An electric steering jack needs the small gear between its motor and its screw. Distances run from the motor's mounting face.

- Motor shaft: 10 mm diameter, 20 mm long, with a flat on its last 15 mm. Round it, a 32 mm spigot stands 2 mm out from the mounting face.
- Mating gear: 80 teeth, module 1, 20° pressure angle, 10 mm wide, lying from 23 to 33 mm. The shafts are 50 mm apart.
- A 6000 ball bearing, 10 × 26 × 8 mm, supports the far end. Its near face is at 40 mm, and 2 mm are free behind it.
- The part is fitted to the motor first, then passes through a 32 mm hole.
- The motor turns at 3,000 rpm. The largest torque is 1.5 N m, when the motor's brake holds the steering.
- It reverses constantly, in grease.
- 20 are needed a year.

With a 50 mm centre distance and 80 teeth opposite, the pinion must have 20 teeth. That gives a 4:1 reduction without undercut, and the 22 mm tip circle passes easily through the 32 mm hole.

The load is small: 1.5 N m at a 10 mm radius is 150 N on the teeth. Wear from constant reversing matters more, so I use 42CrMo4, hobbed and then induction hardened. The teeth are 12 mm wide and cover the whole 10 mm gear.

The hub is 17 mm across, just below the 17.5 mm root circle, so the hob can run out over it. Its bore is 10 mm wide and 18 mm deep, and an M4 set screw bears on the shaft's flat. Beyond the teeth, a 14 mm shoulder ends 39 mm from the motor's face, 1 mm short of the bearing. A 10 mm stub starts there and slides into the bearing, so the motor shaft doesn't carry the tooth force alone. The set screw already holds the part along the motor's shaft, so if the shoulder touched the inner ring, a small error in length would squeeze the bearing.

The part in FreeCAD (millimetres):

```python
"""Jack pinion."""

import math
import FreeCAD as App
import Part
from FreeCAD import Vector

MODULE = 1
PINION_TEETH = 20
BACKLASH = 0.08
CASE_AT = 70
PINION_BEARING = (10, 26, 8)
GEAR_HUB = (18, 7)
GEAR_AT = CASE_AT + GEAR_HUB[1]
PINION_HUB, PINION_W, PINION_BORE, PINION_SCREW_AT = (17, 18), 12, (10, 18), 9
PINION_AT = GEAR_AT + PINION_W + PINION_HUB[1]
PINION_GAP = 1  # between the shoulder and the bearing, as the set screw already holds the pinion lengthwise
X, Z = Vector(1, 0, 0), Vector(0, 0, 1)


def half_section(points):
    """The half section (radius, z) of a round piece."""
    corners = [Vector(r, 0, z) for r, z in points]
    return Part.Face(Part.makePolygon(corners + corners[:1]))


def spur_teeth(teeth, z):
    """Involute teeth of 20 degrees, one of them on +x."""
    pitch = MODULE * teeth / 2
    base, tip, root = pitch * math.cos(math.radians(20)), pitch + MODULE, pitch - 1.25 * MODULE
    step = 2 * math.pi / teeth

    def involute(r):
        angle = math.acos(min(base / r, 1))
        return math.tan(angle) - angle

    def half(r):
        return (math.pi * MODULE / 2 - BACKLASH) / (2 * pitch) + involute(pitch) - involute(r)

    def at(r, turn):
        return Vector(r * math.cos(turn), r * math.sin(turn), z)

    middle = (base + tip) / 2
    edges = []
    for k in range(teeth):
        turn = k * step
        root_1, root_2 = at(root, turn - half(base)), at(root, turn + half(base))
        low_1, low_2 = at(base, turn - half(base)), at(base, turn + half(base))
        tip_1, tip_2 = at(tip, turn - half(tip)), at(tip, turn + half(tip))
        edges += [
            Part.LineSegment(root_1, low_1).toShape(),
            Part.Arc(low_1, at(middle, turn - half(middle)), tip_1).toShape(),
            Part.LineSegment(tip_1, tip_2).toShape(),
            Part.Arc(tip_2, at(middle, turn + half(middle)), low_2).toShape(),
            Part.LineSegment(low_2, root_2).toShape(),
            Part.LineSegment(root_2, at(root, turn + step - half(base))).toShape(),
        ]
    return Part.Face(Part.Wire(edges))


def make_jack_pinion():
    """z runs from the motor to the stub that its bearing steadies; z = 0 lies 3 mm from the motor's mounting face."""
    hub, bearing, stub = PINION_HUB[0] / 2, PINION_AT - CASE_AT, PINION_BEARING[0] / 2
    face, end = bearing - PINION_GAP, bearing + PINION_BEARING[2] + 0.5
    body = half_section([(0, 0), (hub - 0.5, 0), (hub, 0.5), (hub, PINION_HUB[1] + 1), (stub + 2, PINION_HUB[1] + 1), (stub + 2, face),
                         (stub, face), (stub, end - 0.5), (stub - 0.5, end), (0, end)]).revolve(Vector(), Z, 360)
    teeth = spur_teeth(PINION_TEETH, PINION_HUB[1]).extrude(Z * PINION_W)
    bore = Part.makeCylinder(PINION_BORE[0] / 2, PINION_BORE[1])
    screw = Part.makeCylinder(4 / 2, hub, Vector(0, 0, PINION_SCREW_AT), X)
    return body.fuse(teeth).removeSplitter().cut(bore).cut(screw).removeSplitter()


result = make_jack_pinion()
Part.show(result)
```
